The carrier moves the two contacts that report "door locked". One bridge closes at the top of the stroke, the other at the bottom. They must be electrically separate, and the upper one must be forced open if it welds.

Datum: a vertical 3 mm rod that passes through the carrier. It can sway 0.5 mm when the door is pulled. The guiding channel narrows from 7.0 wide in front to 6.6 behind, and runs from 3.5 behind the rod to 11.8 in front. Its rear wall ends 4 mm below the tube's end at the top of the stroke, and 0.5 mm below it at the bottom. A second carrier works in the same channel, 24 mm lower, and may come 3.5 mm closer.

A brass tube, 4.95 across, pushes down on top, round the rod. A return spring 5.5 across, also round the rod, pushes up; it is 8 to 11.5 long and stands on a fixed shelf 2 thick. The bridges are 5 x 0.8, centred 7.4 in front of the rod, each with a spring 4.4 across and about 5 long. Stroke 3.5; 500,000 cycles; 30,000 a year.

Two bridges that share a carrier but not a circuit call for an insulator between them. The carrier has a window 5.2 x 14 mm, parted by a web 1.5 mm thick. Each bridge has its own spring against the web. When the carrier goes down, the window's upper edge pushes the upper bridge off its contacts, whatever its spring does. Small pegs on the web centre the springs.

PBT-GF30 insulates and keeps its size in the channel. The piece is 6 mm wide and 19 high, which leaves 1.5 mm to the other carrier at their closest.

Behind the window, two lugs of 2.5 mm reach round the rod. The tube presses on the upper one from above and the return spring from below. Their holes are 4 mm, so the 3 mm rod can sway 0.5 mm before it touches. A 0.5 mm chamfer leads the upper lug back into the channel. One pin on a slide moulds both holes.

The model, in OpenSCAD:

```openscad
// Carrier. A web parts its window, so that each bridge has its own spring and circuit; the rod runs through this carrier and stands on the second one, which is drawn with bored = false

$fn = 96;

CARRIER_W = 6;
CARRIER_H = 19;
WINDOW_H = 14;
WEB_T = 1.5;
CONTACT_Y = -7.4;
CARRIER_BORE = 4;  // the rod has room to sway when the door is pulled
CARRIER_LEAD = 0.5;
BRIDGE_W = 5;
PEG_D = 3.2;
PEG_H = 0.45;
WIPE = 1;
bored = true;
eps = 0.01;

window = BRIDGE_W + 0.2;
front = CONTACT_Y - window / 2 - 1.5;
back = 3.2;

module rounded_rectangle(w, h, r) {
    offset(r = r)
        square([w - 2 * r, h - 2 * r], center = true);
}

// side view, y to the right and z up
module profile() {
    recess_w = 2 * back + 2;
    difference() {
        translate([(front + back) / 2, 0])
            rounded_rectangle(back - front, CARRIER_H, 0.8);
        translate([CONTACT_Y, 0])
            square([window, WINDOW_H], center = true);
        translate([CONTACT_Y + window / 2 + 1.5 + recess_w / 2, 0])
            rounded_rectangle(recess_w, WINDOW_H, 0.5);
    }
    translate([CONTACT_Y, WIPE / 2])
        square([window + 2 * eps, WEB_T], center = true);
}

module carrier() {
    difference() {
        union() {
            rotate([90, 0, 90])
                linear_extrude(CARRIER_W, center = true)
                    profile();
            translate([0, CONTACT_Y, WIPE / 2])
                cylinder(d = PEG_D, h = WEB_T + 2 * PEG_H, center = true);
        }
        if (bored) {
            cylinder(d = CARRIER_BORE, h = CARRIER_H + 2 * eps, center = true);
            // leads the upper lug back into the channel, whose rear wall it rises clear of
            rotate([90, 0, 90])
                linear_extrude(CARRIER_W + 2 * eps, center = true)
                    translate([back, WINDOW_H / 2])
                        polygon([
                            [-CARRIER_LEAD - eps, -eps],
                            [eps, -eps],
                            [eps, CARRIER_LEAD + eps]
                        ]);
        }
    }
}

carrier();
```
